- Anchors the upper end of a lid's stay to the underside of the lid.
- Datum: the lid's underside, a flat 1.5 mm sheet of 304 stainless.
- The stay turns on a 5 mm rivet whose axis is 14.5 mm below the datum, parallel to the lid.
- The stay is a 2 mm strip beside the lug. The rivet's grip is 4.3 mm over both, including 0.3 mm of play.
- With the lid open, someone may push its free edge with 100 N. If one stay takes it all, that is 510 N at the rivet, directed toward the hinge and 35° away from the lid.
- The outside of the lid must stay free of fasteners.
- Indoors, coolant drips.
- Two per product, 400 a year.

With no fasteners allowed through the lid, the lug is welded on, so it is 304 like the sheet. The rivet's 4.3 mm grip, less the stay and the play, leaves 2 mm for the lug.

Its outline is a taut triangle: 40 mm wide at the lid, closing round the rivet at a radius of 8 mm. The wide foot spreads the pull over thin sheet. The 510 N gives 420 N along the lid, and 420 x 14.5 mm on a 2 x 40 mm foot is only about 11 MPa. The metal beside the rivet hole is worked harder, as the stay pulls 2.3 mm to one side: the other 290 N x 2.3 mm on 9.7 mm³ makes 69 MPa. The 420 N pulls as far to the side and twists the same metal: 420 N x 2.3 mm on 19.4 mm³ makes 50 MPa of shear. Together they count as about 110 MPa, roughly half of the 210 MPa at which 304 yields.

The blank is laser cut. The 5 mm hole is drilled afterwards, because the rivet should sit tight here and let only the stay turn. The lug is flat, with no bend to get wrong, and left and right are the same piece.

The model, in build123d:

```python
"""Stay lug. Welded under the lid; its origin is the rivet."""

import math
from build123d import *

SHEET = 1.5
BOX_H = 104
STAY_T = 2
STAY_PIVOT = (60, 88)
STAY_PIN = 5
STAY_LUG = (40, 8)


def hull_outline(circles):
    """The taut outline round (x, y, radius) circles, listed anticlockwise; radius 0 is a corner."""
    ways = []
    for (x0, y0, r0), (x1, y1, r1) in zip(circles, circles[1:] + circles[:1]):
        ways.append(math.atan2(y1 - y0, x1 - x0) - math.acos((r0 - r1) / math.hypot(x1 - x0, y1 - y0)))

    def spot(circle, way):
        return circle[0] + circle[2] * math.cos(way), circle[1] + circle[2] * math.sin(way)

    with BuildSketch() as outline:
        with BuildLine():
            for k, circle in enumerate(circles):
                Line(spot(circle, ways[k]), spot(circles[(k + 1) % len(circles)], ways[k]))
                if circle[2]:
                    sweep_angle = (ways[k] - ways[k - 1]) % (2 * math.pi)
                    ThreePointArc(spot(circle, ways[k - 1]), spot(circle, ways[k] - sweep_angle / 2), spot(circle, ways[k]))
        make_face()
    return outline.sketch


base, r = STAY_LUG
lid = BOX_H - SHEET - STAY_PIVOT[1]
with BuildPart() as lug:
    extrude(hull_outline([(0, 0, r), (base / 2, lid, 0), (-base / 2, lid, 0)]), amount=STAY_T, dir=(0, 0, 1))
    Hole(STAY_PIN / 2)

result = lug.part
```
